Close the battery well under a small toy ant, so that a child can't open it without a tool and no screw gets lost. 200,000 a year.

Datum: the chassis's underside, below the cell's centre; x rearward, z up, mm. The ground is at z −8.2.

- The LR44, 11.6 × 5.4, stands on edge with its centre at z 4.4, so it hangs 1.4 below the chassis.
- The chassis floor is 1.2 thick. Its opening is 5.7 wide and starts at x −7.4; a window there leaves room above the floor up to z 3.1, and forward as far as the switch's pocket, at x −8.6.
- An M2 × 6 screw goes up at x 9.0. Under its head is a neck 1.4 thick and 3.8 long, then thread. Its nut begins at z 3.0.
- Another screw's head begins at x 11.4. Legs move 8.6 to each side.

The door must hold the cell in when the toy is dropped 0.75 m, and leave the belly clear of the floor.

One end hooks and the other is screwed, so a single screw is enough. The door is a 1.2 mm ABS plate, 10 mm wide, injection moulded, and it narrows toward the screw.

A tongue 5.2 mm wide rises through the opening and reaches 0.95 mm over the chassis floor, with 0.2 mm of air so that it doesn't clamp. Its rounded knee lets the door swing in.

The cell hangs below the chassis, so the plate bulges round it: a trough of 5.9 mm radius with a 1.2 mm wall. Its lowest point is at z −2.7, 5.5 mm above the ground.

The screw's hole is 1.6 mm. The 1.4 mm neck turns freely in it, but the 2 mm thread has to be wound through once and can't drop back. The screw then floats 3.8 − 1.2 = 2.6 mm and leaves the nut after 1.8 mm, so it is free before the door opens. The fall is still to be tested.

CAD program (CadQuery, mm):

```python
"""Battery door. The origin is on the ground; the brief's datum lies at x 9.3, z 8.2 here."""

import cadquery as cq

WALL = 1.2
LEAD_IN = 0.3
SLIP = 0.1  # the play, a side, of pieces that are set into each other
GAP = 0.2  # under a hook or keeper that must not clamp
FLOOR_Z = 9.4  # the upper face of the chassis floor
FLOOR_UNDER = FLOOR_Z - WALL
CELL_D = 11.6
CELL_X, CELL_Z = 9.3, 12.6
WELL_L = 11.9
WELL_MOUTH_W = 5.7
DOOR_T = 1.2
DOOR_W = 10
DOOR_CORNER = 1.2
BULGE_EDGE = 0.8
TONGUE_W, TONGUE_T, TONGUE_REACH, TONGUE_KNEE = 5.2, 1.2, 1.1, 0.8
DOOR_FRONT = CELL_X - WELL_L / 2 - TONGUE_T - SLIP
DOOR_SHOULDER, DOOR_END, DOOR_END_W = 15.5, 20.5, 4.6  # it narrows toward the screw
DOOR_SCREW_X = 18.3
DOOR_SCREW_D = 2
CAPTIVE_HOLE_D = 1.6


def plan(half_outline):
    """A symmetric outline, from its right half."""
    return [(x, -y) for x, y in half_outline] + half_outline[::-1]


trough_r = CELL_D / 2 + SLIP
hook_z = FLOOR_Z + GAP

bulge = (  # the bulge under the cell
    cq.Workplane("XZ")
    .center(CELL_X, CELL_Z)
    .circle(trough_r + DOOR_T)
    .extrude(WELL_MOUTH_W / 2 + DOOR_T, both=True)
    .edges("%CIRCLE")
    .fillet(BULGE_EDGE)
    .copyWorkplane(cq.Workplane("XY", origin=(0, 0, FLOOR_UNDER)))
    .split(keepBottom=True)
)

plate = (
    cq.Workplane("XY", origin=(0, 0, FLOOR_UNDER))
    .polyline(plan([(DOOR_FRONT, DOOR_W / 2), (DOOR_SHOULDER, DOOR_W / 2), (DOOR_END, DOOR_END_W / 2)]))
    .close()
    .extrude(-DOOR_T)
    .edges("|Z")
    .fillet(DOOR_CORNER)
    .copyWorkplane(cq.Workplane("XY", origin=(DOOR_SCREW_X, 0, FLOOR_UNDER)))
    .hole(CAPTIVE_HOLE_D)
)

# a lead-in for the screw's thread
lead_in = cq.Solid.makeCone(
    DOOR_SCREW_D / 2, CAPTIVE_HOLE_D / 2, GAP, pnt=cq.Vector(DOOR_SCREW_X, 0, FLOOR_UNDER - DOOR_T)
)

trough = (
    cq.Workplane("XZ")
    .center(CELL_X, CELL_Z)
    .circle(trough_r)
    .extrude(WELL_MOUTH_W / 2, both=True)
)

tongue = (  # it hooks over the chassis floor
    cq.Workplane("XZ")
    .polyline([
        (DOOR_FRONT, FLOOR_UNDER), (DOOR_FRONT + TONGUE_T, FLOOR_UNDER), (DOOR_FRONT + TONGUE_T, hook_z + TONGUE_T),
        (DOOR_FRONT - TONGUE_REACH, hook_z + TONGUE_T), (DOOR_FRONT - TONGUE_REACH, hook_z), (DOOR_FRONT, hook_z),
    ])
    .close()
    .extrude(TONGUE_W / 2, both=True)
    .edges(">X").edges(">Z")
    .fillet(TONGUE_KNEE)
    .edges("<X").edges("<Z")
    .chamfer(LEAD_IN)
)

result = bulge.union(plate).cut(cq.Workplane(obj=lead_in)).cut(trough).union(tongue)
```
